- Supports one end of a conveyor roller that carries empty spinning tubes.
- Datum: the roller's axis, at the outer face of a 2 mm stainless side plate.
- The journal is 9.92 mm thick aluminium. It comes through an 11 mm hole in the plate and ends 7 mm beyond its outer face, except at one of the four bearings, where it runs on to a pulley.
- The plate has two M3 threads, 10 mm either side of the axis and 8.4 mm above it.
- Speed 102 rpm; load up to 100 N, mostly from the drive cord.
- Much lint, no oil near the yarn, and the mill's fitters replace it themselves.
- Four on each machine, so 800 a year.

No oil and much lint speak for a plain dry bearing, and the speed is low enough for one. The journal slides at π × 0.00992 × 102/60 = 0.053 m/s. The cord loads mainly the bearing beside its pulley, where the journal runs on and the bore's two chamfers, 0.5 mm each, leave 7 mm of contact. Over that length, 100 N is 100 / (9.92 × 7) = 1.44 MPa. The product, 0.08 MPa m/s, stays a little under the 0.1 or so that dry acetal usually stands. Where the journal ends 7 mm out, its own chamfer leaves only 6 mm of contact, but those three bearings take little of the cord's pull. Wear on the aluminium journal is still to be tested.

The bore is reamed to 10.03 mm, about 0.1 mm over the journal, so that two bearings in separate plates don't bind. At 8 mm thick the piece covers a journal's end by 1 mm, and its through bore lets the driven journal run on.

It is a plain disc, 44 mm across, turned from bar, with the edges of its outer face chamfered. Two 3.4 mm holes let M3 screws hold it from outside, so a fitter can change it without taking the plates apart. All four are the same.

The part in CadQuery (millimetres):

```python
"""Feed bearing."""

import math
import cadquery as cq


def sin(degrees):
    return math.sin(math.radians(degrees))


def cos(degrees):
    return math.cos(math.radians(degrees))


def polar(radius, degrees):
    return radius * cos(degrees), radius * sin(degrees)


CLEAR = {3: 3.4, 4: 4.5, 5: 5.5, 6: 6.6, 8: 9, 10: 11}
FEED_BEARING_SCREWS = [polar(13, 40), polar(13, 140)]

bearing = (
    cq.Workplane("XY")
    .circle(22)
    .extrude(8)
    .faces(">Z")
    .edges()
    .chamfer(1)
    .faces(">Z")
    .workplane(origin=(0, 0, 8))
    .hole(2 * 5.015)
    .edges(cq.selectors.RadiusNthSelector(0))
    .chamfer(0.5)
    .faces(">Z")
    .workplane(origin=(0, 0, 8))
    .pushPoints(FEED_BEARING_SCREWS)
    .hole(CLEAR[3])
)

result = bearing
```
